The back closes the lower bout of an electric violin and carries its service openings; 300 a year are needed, for indoor use at 30 to 70 % humidity. Measured from the tail on the centreline, the frame's half outline runs through arcs of 400 mm (3.5°), 85 mm (54°) and 74 mm (40°) to a corner 90 mm out and 127.5 mm up, then in to the waist; the ribs stand 1.5 mm inside it, the flat underside ends at 152 mm, a shoulder rest hooks over an edge that must overhang the ribs by at least 2 mm, and 3 mm clamp rods pass with their axes 4.2 mm outside the ribs. Through it must pass a 56 × 54 mm circuit board centred at 50 mm, two 12 × 32 mm plates centred 23.5 mm out at 104 mm, and a 32 × 60 mm battery box centred 69 mm to the treble side at 80 mm; a 70 × 138 mm hatch centred at 76 mm covers the first opening.

The back is flat and full of openings, so I rout it from 3 mm maple-faced plywood. Solid maple this thin would split along the grain at the ends of the openings; the cross plies hold there.

The edge stands 2.5 mm out from the ribs. That gives the shoulder rest its hold and still leaves 0.2 mm beside the clamp rods. Its lower edge is rounded to 2 mm. The plate stops at 150 mm, just short of where the frame's flat underside ends.

One 60 × 110 mm opening serves both the circuit board and the two plates, with 2 mm to spare beside the board and 0.5 mm beside the plates. The hatch overlaps it by 5 mm at the sides and 14 mm at the ends, where its screws go. The battery opening is 0.5 mm larger than the box. Corners of 4.5 mm radius suit the cutter, and 2.7 mm holes let the screws of hatch and box through into the frame.

The part in FreeCAD (millimetres):

```python
"""Back."""

from math import atan2, cos, degrees, hypot, radians, sin
import FreeCAD as App
import Part
from FreeCAD import Vector

PLY = 3
BOUT_ARCS = [(400, 3.5), (85, 54), (74, 40)]  # radius, angle; from the tail
WAIST, WAIST_ARC = (20.5, 240), (230, 21)
CORNER = (90, 127.5)
EDGE_R = 2
CORNER_R = 3
OVERHANG = 1.5
LIP = 2.5
BACK_END = 150
CAVITY_R = 4.5
RAIL_X = 23.5
HATCH_Y = 76
OPENING = (60, 110)
HATCH_SCREWS = [(side * x, HATCH_Y + y) for side in (-1, 1) for x, y in ((RAIL_X, -63.5), (RAIL_X + 4, 63.5))]  # it fits one way only
HOLDER_AT = (69, 80)
HOLDER = (32, 60, 22)
HOLDER_PITCH = 73
HOLDER_SCREWS = [(HOLDER_AT[0], HOLDER_AT[1] + side * HOLDER_PITCH / 2) for side in (-1, 1)]


def along(at, way, radius, angle):
    """The point reached from at, heading way, after turning left through angle."""
    start, end = radians(way), radians(way + angle)
    return (
        at[0] + radius * (sin(end) - sin(start)),
        at[1] + radius * (cos(start) - cos(end)),
    )


def arc(start, mid, end):
    """The edge from start through mid to end."""
    return Part.Arc(Vector(*start), Vector(*mid), Vector(*end)).toShape()


def sweep(at, way, end):
    """The arc that leaves at, heading way, and runs to end."""
    dx, dy = end[0] - at[0], end[1] - at[1]
    bend = degrees(atan2(dy, dx)) - way
    sweep_r = hypot(dx, dy) / (2 * sin(radians(bend)))
    return arc(at, along(at, way, sweep_r, bend), end)


def body_plan(inset=0):
    """The body's outline up to the waist with sharp corners, drawn in by inset."""
    half = []
    at, way = (0, 0), 0
    for radius, angle in BOUT_ARCS:
        end = along(at, way, radius, angle)
        half.append(arc(at, along(at, way, radius, angle / 2), end))
        at, way = end, way + angle
    half.append(sweep(at, way, CORNER))

    # the waist runs down from WAIST and sweeps out to the corner
    radius, angle = WAIST_ARC
    waist_mid = along(WAIST, -90, radius, angle / 2)
    waist_end = along(WAIST, -90, radius, angle)
    half.append(sweep(waist_end, angle - 90, CORNER))
    half.append(arc(waist_end, waist_mid, WAIST))

    top = Part.LineSegment(Vector(*WAIST), Vector(-WAIST[0], WAIST[1])).toShape()
    other_half = [e.mirror(Vector(0, 0, 0), Vector(1, 0, 0)) for e in reversed(half)]
    outline = Part.Wire(half + [top] + other_half)
    return Part.Face(outline).makeOffset2D(-inset, join=2)


def upright(shape):
    """The edges of a plate that run through its thickness."""
    return [e for e in shape.Edges if e.BoundBox.ZLength > PLY / 2]


def cutout(width, height, at):
    """A rounded opening through the ply."""
    box = Part.makeBox(width, height, PLY, Vector(at[0] - width / 2, at[1] - height / 2, 0))
    return box.makeFillet(CAVITY_R, upright(box))


blank = Part.makeBox(220, BACK_END + 10, PLY, Vector(-110, -10, 0))
screws = [Part.makeCylinder(2.7 / 2, PLY, Vector(x, y, 0)) for x, y in HATCH_SCREWS + HOLDER_SCREWS]

back = body_plan(OVERHANG - LIP).extrude(Vector(0, 0, PLY)).common(blank).removeSplitter()
# the two body corners and the two ends of the straight edge
back = back.makeFillet(CORNER_R, [e for e in upright(back) if e.CenterOfMass.y > 120])
underside = min(back.Faces, key=lambda f: f.CenterOfMass.z)
back = back.makeFillet(EDGE_R, underside.Edges)
back = back.cut(
    [
        cutout(*OPENING, (0, HATCH_Y)),
        cutout(HOLDER[0] + 0.5, HOLDER[1] + 0.5, HOLDER_AT),
    ]
    + screws
)

result = back
Part.show(result)
```
